A robot's forearm turns on a hub, which is wanted 1,500 times a year. Along the roll axis, from the rear, the hub carries a bearing with a 110 mm bore, 8 mm wide, which a ring with eight M4 screws on a 101 mm circle clamps from behind. Next comes a lip seal for a 116 mm shaft. The forearm then seats 15 mm from the bearing's rear face, with a 99.8 mm pilot 7 mm long, six M6 screws on an 85 mm circle and a 6 mm dowel at 42 mm radius. A 60 mm steel tube is pressed into the middle. Cable plugs of 9 × 14 mm must pass through, centred 41 mm from the axis. The drive peaks at 65 N m, and tilting at an estimated 300 N m.

Bearing seat and seal track must run true to each other and to the forearm's pilot, so they are turned on one piece of C45 tube and then ground. Steel also gives the M6 screws strong threads.

The bearing seat is 7.8 mm long for an 8 mm ring, so the clamp ring always bites on the bearing. The 116 mm shoulder is both the bearing's stop and the seal's track. It runs on as a 6.5 mm rim, whose 100 mm inside centres the forearm's pilot to 0.1 mm.

The six threads go right through the 14.8 mm web. At 300 N m the most loaded screw sees 4 × 300 / (6 × 0.085) = 2.4 kN, well within an M6. The plugs pass one after another through a 27 × 13 mm oval between two of these screws, and the dowel sits opposite it.

CAD program (build123d, mm):

```python
"""Roll hub."""

import math
from collections import defaultdict, namedtuple
from build123d import *

def polar(r, angle, centre=(0, 0)):
    return centre[0] + r * math.cos(math.radians(angle)), centre[1] + r * math.sin(math.radians(angle))


def ring(d, count, first=0, centre=(0, 0)):
    """Spots on a bolt circle."""
    return [polar(d / 2, first + 360 * k / count, centre) for k in range(count)]


DRAFT = 2
LEAD = 0.5
PITCH = {3: 0.5, 4: 0.7, 5: 0.8, 6: 1, 8: 1.25, 10: 1.5, 16: 2}
DOWEL_IN = 8
RING_LEAD_ANGLE = 30
Bearing = namedtuple("Bearing", "bore outer width")
ROLL_BEARING = Bearing(110, 126, 8)
ROLL_SEAL = Bearing(116, 128, 6)
ROLL_BEARING_X = 258
HUB_FACE = 273
ROOT_PILOT = 100
CLAMP_SPOTS = ring(101, 8, 22.5)
LEAD_WAY_Z = 41
LEAD_WAY = [(y, LEAD_WAY_Z, 6.5) for y in (-7, 7)]  # the leads' plugs, 9 x 14, pass it one after the other
ROOT_SPOTS, ROOT_PIN = ring(85, 6), polar(42, 270)


def point(axis, u, v, w):
    """The point at w along an axis and (u, v) across it."""
    return {"x": (w, u, v), "y": (u, w, v), "z": (u, v, w)}[axis]


def sign(side):
    return 1 if side[0] == "+" else -1


def facing(side, level, u=0, v=0):
    """The plane at that level which looks toward a side such as "-y"."""
    return Plane(origin=point(side[1], u, v, level), x_dir=point(side[1], 1, 0, 0), z_dir=point(side[1], 0, 0, sign(side)))


def contour(circles, grow=0):
    """The face inside an outline of circles, grown all round."""
    circles = [(u, v, r + grow) for u, v, r in circles]
    if len(circles) == 1:
        return Face(Wire.make_circle(circles[0][2], Plane(origin=(*circles[0][:2], 0))))
    normals = [math.degrees(math.atan2(b[1] - a[1], b[0] - a[0]) - math.acos((a[2] - b[2]) / math.dist(a[:2], b[:2]))) for a, b in zip(circles, circles[1:] + circles[:1])]
    edges = []
    for k, (u, v, r) in enumerate(circles):
        come, go, after = normals[k - 1], normals[k], circles[(k + 1) % len(circles)]
        sweep = (go - come) % 360 if r > 0 else -((come - go) % 360)
        if r:
            edges.append(Edge.make_three_point_arc(*(polar(r, come + sweep * t, (u, v)) for t in (0, 0.5, 1))))
        edges.append(Edge.make_line(polar(r, go, (u, v)), polar(after[2], go, after[:2])))
    return Face(Wire(edges))


def prism(axis, circles, start, end, edge=0, draft=DRAFT, grow=0):
    """An outline drawn along an axis; it narrows from start to end by the draft, and its last edge is rounded."""
    side, length = ("+" if end > start else "-") + axis, abs(end - start)
    if side in ("-x", "+y", "-z"):
        circles = [(u, -v, r) for u, v, r in reversed(circles)]
    with BuildPart() as part:
        if draft:
            loft([contour(circles, grow), Pos(0, 0, length) * contour(circles, grow - length * math.tan(math.radians(draft)))], ruled=True)
        else:
            extrude(contour(circles, grow), amount=length, dir=(0, 0, 1))
        if edge:
            fillet(part.faces().sort_by(Axis.Z)[-1].edges(), edge)
    return part.solid().moved(facing(side, start).location)


def chamfered(profile):
    """The corners (r, z) of a turned profile; a third number is a chamfer."""
    out = []
    for k, (r, z, *size) in enumerate(profile):
        if size and size[0] > 0:
            for other in (profile[k - 1], profile[(k + 1) % len(profile)]):
                t = size[0] / math.dist((r, z), other[:2])
                out.append((r + (other[0] - r) * t, z + (other[1] - z) * t))
        else:
            out.append((r, z))
    return out


def half_section(profile, axis="z", at=(0, 0)):
    """The face that is revolved about an axis through at; a negative third number rounds its corner."""
    spot = lambda r, w: Vector(point(axis, at[0] + r, at[1], w))
    face = Face(Wire.make_polygon([spot(r, w) for r, w in chamfered(profile)]))
    for r, w, *size in profile:
        if size and size[0] < 0:
            face = face.fillet_2d(-size[0], [face.vertices().sort_by_distance(spot(r, w))[0]])
    return face


def spun(profile, axis="z", at=(0, 0)):
    """A solid of revolution."""
    return Solid.revolve(half_section(profile, axis, at), 360, Axis(point(axis, *at, 0), point(axis, 0, 0, 1)))


def rod(axis, at, r, start, end):
    return Solid.make_cylinder(r, abs(end - start), facing("+" + axis, min(start, end), *at))


Cut = namedtuple("Cut", "kind name side level spots d depth pitch", defaults=[0])


def cavity(name, side, level, circles, depth):
    return Cut("cavity", name, side, level, circles, 0, depth)


def reamed(name, side, level, spots, d, depth):
    return Cut("ream", name, side, level, spots, d, depth)


def tapped(name, side, level, spots, m, depth, pitch=0):
    return Cut("tap", name, side, level, spots, m, depth, pitch or PITCH[m])


def core_drill(m, pitch):
    return round(m - pitch + 0.01, 1)


def cutter(kind, d, depth, pitch):
    """The room that one hole takes, with its mouth at z = 0, or its floor if it is sunk."""
    r = d / 2
    if kind == "tap":
        core, end = core_drill(d, pitch) / 2, -depth - 2 * pitch
        return spun([(0, 2), (r, 2), (r, -depth), (core, -depth), (core, end), (0, end - 0.36 * core)])
    if kind == "ream":
        return spun([(0, 0), (r, 0), (r, -depth), (r - 0.1, -depth), (r - 0.1, -depth - 1), (0, -depth - 1 - 0.36 * r)])
    if kind == "plain":
        return spun([(0, 2), (r, 2), (r, -depth), (0, -depth - 0.6 * r)])
    if kind == "lead":
        return spun([(0, 0), (r + LEAD, 0), (r - LEAD, -2 * LEAD), (0, -2 * LEAD)])
    if kind == "back lead":
        flare = depth * math.tan(math.radians(RING_LEAD_ANGLE))
        return spun([(0, 0), (r + flare, 0), (r - flare, 2 * depth), (0, 2 * depth)])
    if kind == "spigot":
        return spun([(r - LEAD, 0), (r, -LEAD), (r, -depth), (pitch, -depth), (pitch, 0)])
    if kind == "seat":
        return spun([(0, 0), (r + LEAD, 0), (r, -LEAD), (r, -depth), (0, -depth)])
    return rod("z", (0, 0), r, 0, depth if kind == "sunk" else -depth)


def machine(cuts, ports=()):
    """Takes the features from the piece that is being built: faces and bores in the order listed, then holes."""
    rounds = defaultdict(list)
    for k, cut in enumerate(cuts):
        if cut.kind in ("face", "cavity"):
            rounds[k].append(prism(cut.side[1], cut.spots, cut.level, cut.level + sign(cut.side) * cut.depth * (1 if cut.kind == "face" else -1), draft=0))
        elif cut.kind == "slot":
            ends, (floor, throat) = [(*end, cut.d / 2) for end in cut.spots], (cut.level - sign(cut.side) * depth for depth in (cut.depth, 2 * LEAD))
            rounds[len(cuts)].append(prism(cut.side[1], ends, cut.level, floor, draft=0))
            rounds[len(cuts) + 1].append(prism(cut.side[1], ends, cut.level, throat, draft=45, grow=LEAD))
        else:
            room = cutter(cut.kind, cut.d, cut.depth, cut.pitch)
            rounds[len(cuts) + (cut.kind == "lead") if cut.kind in ("hole", "tap", "ream", "lead") else k] += [room.moved(facing(cut.side, cut.level, *spot).location) for spot in cut.spots]
    for port in ports:
        rounds[len(cuts)].append(cutter("tap" if port.pitch else "plain", port.m, port.depth, port.pitch).moved(Plane(origin=port.at, z_dir=-Vector(port.along)).location))
    for k in sorted(rounds):
        add(rounds[k], mode=Mode.SUBTRACT, clean=False)


HUB_T, HUB_RIM = HUB_FACE - ROLL_BEARING_X, 6.5
ROLL_HUB = [(30, 0.2, LEAD), (ROLL_BEARING.bore / 2, 0.2, LEAD), (ROLL_BEARING.bore / 2, ROLL_BEARING.width), (ROLL_SEAL.bore / 2, ROLL_BEARING.width), (ROLL_SEAL.bore / 2, HUB_T + HUB_RIM, 1),
            (ROOT_PILOT / 2, HUB_T + HUB_RIM, LEAD), (ROOT_PILOT / 2, HUB_T), (30, HUB_T)]
ROLL_HUB_CUTS = [tapped("forearm screws", "+z", HUB_T, ROOT_SPOTS, 6, HUB_T + 2), cavity("lead way", "+z", HUB_T, LEAD_WAY, HUB_T), reamed("dowel", "+z", HUB_T, [ROOT_PIN], 6, DOWEL_IN + 0.5),
                 tapped("clamp screws", "-z", 0.2, CLAMP_SPOTS, 4, 8.5)]

with BuildPart() as hub:
    revolve(half_section(ROLL_HUB), Axis.Z)
    machine(ROLL_HUB_CUTS)

result = hub.part
```
